An action camera of up to 160 g, pressing with 16 N at full lift, rides on top of a drone's nose, and its mount must give in a crash instead of breaking the camera. With x from the centreline, y aft from the craft's middle and z from the ground, the mount rests on a plate with its top at z 38.5 and front edge at y −37.3, takes M3 screws at x ±14.25, y −33.4, and holds a knurled 5 mm bar across the craft at y −51.5, z 34, between cheeks 23 mm apart that rise above the plate ahead of y −40.3. The camera has two 3 mm fingers of 7.5 mm radius, clamped by an M5 screw and nut; the maker needs 1,500 mounts a year, and its printers cannot run soft plastics.

Giving in a crash calls for a rubbery plastic, so the mount is TPU; with the printers ruled out, it is injection moulded. TPU clings to steel, and parallel walls would hold it in the mould over the gaps' depth of 15 mm. So the walls of the prong gaps and, above the ears, the outer sides of the prongs have half a degree of draft. This widens the gaps from 3.2 mm at the floor to about 3.5 mm at the tips, and thins the middle prong to about 2.7 mm and the outer ones to about 4.1 mm there; the clamp screw draws the soft prongs in by the difference.

Three prongs take the two fingers: at the floor of the gaps, a 3 mm one in the middle, 3.2 mm gaps, and 4.3 mm outer prongs. One outer prong has a hexagonal pocket for the M5 nut, so the clamp needs a single tool. The hinge lies at z 47.3, only 8.8 mm above the plate. That leaves the fingers 0.4 mm of room all round and keeps the camera's lever short.

The nose wraps the bar with a 4.8 mm bore, tight on the knurl, and is 21.2 mm long, so the cheeks do not pinch it.

Two ears 3 mm thick lie on the plate. Their holes are 4.5 mm wide, to take steel spacers round the M3 screws; clamped directly, the soft ears would creep and the screws would slacken.

The part in CadQuery (millimetres):

```python
"""Camera mount."""

import math
import cadquery as cq

BOTTOM_T = 3
ARM_T = 6
MIDDLE_T = 2.5
TOP_T = 2
STACK_ROOM = 23
Z_BOTTOM = 2
Z_ARM = Z_BOTTOM + BOTTOM_T
Z_MIDDLE = Z_ARM + ARM_T
Z_DECK = Z_MIDDLE + MIDDLE_T
Z_TOP = Z_DECK + STACK_ROOM
Z_PAD = Z_TOP + TOP_T
POST_D = 5
TOP_FRONT = -37.3
CROSS_BAR = (-51.5, 34)
MOUNT_SCREW = (14.25, -33.4)
PRONG_AXIS, PRONG_R, PRONG_BORE = (-40.6, 47.3), 7.2, 5.2
MOUNT_HALF, MID_PRONG, PRONG_GAP, GAP_FLOOR = 9, 3, 3.2, 39.8
NUT_POCKET, FINGER_ROOM = (8.3, 2.5), 7.9  # for an M5 nut, and for fingers of radius 7.5
PRONG_DRAFT = 0.5  # degrees, to free the clinging TPU from the mould; the prongs and gaps are measured at the gaps' floor
EAR_T, EAR_R, EAR_FRONT = 3, 3.6, -39.8
EAR_SPACER_D = 4.5  # a steel spacer in each ear carries the screw's load down to the top plate and the cheek
EAR = [(MOUNT_HALF, EAR_FRONT), (MOUNT_SCREW[0] + EAR_R, EAR_FRONT, 2), (MOUNT_SCREW[0] + EAR_R, MOUNT_SCREW[1] + EAR_R, EAR_R - 0.1),
       (MOUNT_SCREW[0] - 2.5, MOUNT_SCREW[1] + EAR_R, 3), (MOUNT_HALF, MOUNT_SCREW[1] - 1.6)]
MOUNT_NOSE_R, SLEEVE_R, SLEEVE_HALF, SLEEVE_BORE = 5.2, 4.2, 10.6, POST_D - 0.2  # the soft nose grips the cross bar's knurl
MOUNT_WEB = [(-50.5, 29), (-44, 31), (TOP_FRONT - 0.3, 35), (TOP_FRONT - 0.3, Z_PAD), (-35, Z_PAD), (-33.6, 45.6), (-47.8, 47.3), (-48.2, 39.8, 4), (-52.5, 39)]
PRONG_GAP_CUT = [(-30, GAP_FLOOR), (-45, GAP_FLOOR, 8), (-54, 35.5), (-54, 28), (-60, 28), (-60, 56), (-30, 56)]


def outline(workplane, corners):
    """A closed wire through corners (a, b) or (a, b, radius), with an arc wherever a radius is given."""
    points = [cq.Vector(*c[:2]) for c in corners]
    ends = []
    for before, at, after, corner in zip(points[-1:] + points, points, points[1:] + points[:1], corners):
        if len(corner) == 2:
            ends.append((at, None, at))
            continue
        back, on = (before - at).normalized(), (after - at).normalized()
        half, r = back.getAngle(on) / 2, corner[2]
        ends.append((at + back * (r / math.tan(half)), at + (back + on).normalized() * (r / math.sin(half) - r), at + on * (r / math.tan(half))))
    wire = workplane.moveTo(ends[-1][2].x, ends[-1][2].y)
    for start, middle, end in ends:
        wire = wire.lineTo(start.x, start.y)
        if middle is not None:
            wire = wire.threePointArc((middle.x, middle.y), (end.x, end.y))
    return wire.close()


def side_disc(centre, radius, half):
    """A disc across the mount, reaching half to each side."""
    return cq.Workplane("YZ").moveTo(*centre).circle(radius).extrude(half, both=True)


def mount_bores():
    """Across the mount: the clamp screw's bore, its nut's pocket, and the cross bar's bore."""
    corner_r = NUT_POCKET[0] / 2 / math.cos(math.radians(30))
    angles = [math.radians(a) for a in range(30, 390, 60)]
    nut = (
        cq.Workplane("YZ", origin=(MOUNT_HALF - NUT_POCKET[1], *PRONG_AXIS))
        .polyline([(corner_r * math.cos(a), corner_r * math.sin(a)) for a in angles])
        .close()
        .extrude(18)
    )
    return side_disc(PRONG_AXIS, PRONG_BORE / 2, 25).union(side_disc(CROSS_BAR, SLEEVE_BORE / 2, 25)).union(nut)


def prong_gaps():
    """The gaps between the prongs, drafted up and down from the cross bar's height, and a wedge off each outer side above the ears."""
    lean, waist = math.tan(math.radians(PRONG_DRAFT)), CROSS_BAR[1]
    inner, outer, ear_top = MID_PRONG / 2, MID_PRONG / 2 + PRONG_GAP, Z_PAD + EAR_T
    spread = [((abs(z - waist) - (GAP_FLOOR - waist)) * lean, z) for z in (waist - 7, waist, waist + 23)]
    gap = (
        cq.Workplane("XZ")
        .polyline([(inner - by, z) for by, z in spread] + [(outer + by, z) for by, z in spread[::-1]])
        .close()
        .extrude(61)
    )
    wedge = (
        cq.Workplane("XZ")
        .polyline([(MOUNT_HALF, ear_top), (MOUNT_HALF - 20 * lean, ear_top + 20), (MOUNT_HALF + 1, ear_top + 20)])
        .close()
        .extrude(61)
    )
    room = (
        outline(cq.Workplane("YZ"), PRONG_GAP_CUT)
        .extrude(MOUNT_HALF + 2, both=True)
        .union(side_disc(PRONG_AXIS, FINGER_ROOM, MOUNT_HALF + 2))
    )
    return gap.union(wedge).mirror("YZ", union=True).intersect(room)


ears = (
    outline(cq.Workplane("XY", origin=(0, 0, Z_PAD)), EAR)
    .moveTo(*MOUNT_SCREW)
    .circle(EAR_SPACER_D / 2)
    .extrude(EAR_T)
    .mirror("YZ", union=True)
)

result = (
    outline(cq.Workplane("YZ"), MOUNT_WEB)
    .extrude(MOUNT_HALF, both=True)
    .union(side_disc(PRONG_AXIS, PRONG_R, MOUNT_HALF))
    .union(side_disc(CROSS_BAR, MOUNT_NOSE_R, MOUNT_HALF))
    .cut(prong_gaps())
    .union(side_disc(CROSS_BAR, SLEEVE_R, SLEEVE_HALF))
    .union(ears)
    .cut(mount_bores())
)
```
